- Slip surface under the turning part of a camera head.
- Sits round a 19.95 mm post, between a painted zinc base 59 mm across and a painted aluminium sole of the same size.
- The sole is hollowed: it bears mainly on a ring from 20 to 30 mm and on a rim 3 mm wide at its outer edge.
- Height between base and sole's retainer leaves 0.8 mm for this piece and the end play together; at least 0.2 mm of play is wanted.
- Presses with about 50 N, plus 6.5 N m of tipping, which puts some 220 N on one side of the rim.
- Turns by hand, unlubricated, in dust and light rain; 20,000 a year.

Paint on paint would wear and stick, so a hard smooth sheet goes between. The tipping load comes down on a rim only 3 mm wide. A soft film would take its print there, so I use stainless steel 304, which also stands the rain without a coating.

It has to reach that rim, so it is 58.5 mm across, just inside the base's edge. The 20.5 mm bore clears the post. At 0.5 mm thick it leaves 0.3 mm of end play and is a stock strip thickness. It is stamped with bore and edge in one stroke, then tumbled, since a burr would cut the paint.

The model, in CadQuery:

```python
"""Pan washer."""

import cadquery as cq

BASE_D = 59
WASHER_T = 0.5
POST_D = 20
PAN_WASHER = (POST_D + 0.5, BASE_D - 0.5)


def make_washer(bore, d, t):
    return cq.Workplane("XY").circle(d / 2).circle(bore / 2).extrude(t)


result = make_washer(*PAN_WASHER, WASHER_T)
```
